A vehicle follows a pallet by a rubber wheel that lies flat and rolls along it. Design the upright rod that the wheel turns on. One a vehicle, 150 a year.

Heights from the floor:
- Wheel: 260 across, its own ball bearings, bore 25, hub 75 long. The hub normally spans 53 to 128; the tyre hangs 5 lower.
- Holder: a fixed sleeve from 235 to 295, bore 25.2. A hand screw at 270 clamps the rod.

The user must be able to set the wheel 30 lower and at least 100 higher. If the screw slips, the wheel must not drop to the floor. The wheel must come off for replacement.

Normal side force is 135 N. If the wheel catches on something fixed, the drive can push 1.6 kN.

The worst case is a caught wheel at its lowest setting. Its middle is then 174.5 mm below the sleeve, so 1.6 kN gives 279 N m. On a 25 mm rod that is 183 MPa, which C45 bright bar bears.

The bar is ground to 24.95 mm, so that it slides through both the wheel's bearings and the sleeve. It is zinc plated with the fit masked.

Three grooves for standard 25 mm circlips do the rest. Two hold the hub, and taking off the lower one frees the wheel. The third sits 30 mm above the sleeve and catches the rod if the clamp slips, leaving the tyre 18 mm off the floor. Upward, the hub's upper clip meets the sleeve after 106 mm.

The rod is 300 mm long with 1 mm chamfers. Over the whole range, the clamp screw bears on plain bar, never on a groove.

The part in build123d (millimetres):

```python
"""Feeler rod. It is built with z = 0 at its lower end, 46 mm above the floor; the heights below count from the floor."""

from build123d import *

FEELER_HUB = 75
FEELER_LOW = 53
ROD_FIT = 24.95
ROD_LOW = 46
ROD_TOP = 346
ROD_DROP = 30
SLEEVE_LOW = 235
SLEEVE_L = 60
CLIP_T, CLIP_SLOT, CLIP_GROOVE = 1.2, 1.3, 23.9  # circlip DIN 471, 25
ROD_CLIPS = [FEELER_LOW - CLIP_T, FEELER_LOW + FEELER_HUB, SLEEVE_LOW + SLEEVE_L + ROD_DROP]


def rect(x0, x1, y0, y1, r=0):
    return [(x0, y0, r), (x1, y0, r), (x1, y1, r), (x0, y1, r)]


def centred(w, h, r=0, on=(0, 0)):
    return rect(on[0] - w / 2, on[0] + w / 2, on[1] - h / 2, on[1] + h / 2, r)


def outline(plane, points):
    """A closed sketch; a third number rounds that corner."""
    with BuildSketch(plane) as sketch:
        Polygon(*[p[:2] for p in points], align=None)
        for x, y, *r in points:
            if r and r[0]:
                fillet(sketch.vertices().sort_by_distance((x, y, 0))[0], r[0])
    return sketch.sketch


def turned(profile, on=Location(), mode=Mode.ADD):
    """Revolves (radius, z) points about the z of a place."""
    revolve(outline(Plane(on * Plane.XZ.location), profile), Axis(on.position, Plane(on).z_dir), mode=mode)


r, length = ROD_FIT / 2, ROD_TOP - ROD_LOW
with BuildPart() as rod:
    turned([(0, 0), (r - 1, 0), (r, 1), (r, length - 1), (r - 1, length), (0, length)])
    for z in ROD_CLIPS:
        turned(centred(2, CLIP_SLOT, on=(CLIP_GROOVE / 2 + 1, z + CLIP_T / 2 - ROD_LOW)), mode=Mode.SUBTRACT)

result = rod.part
```
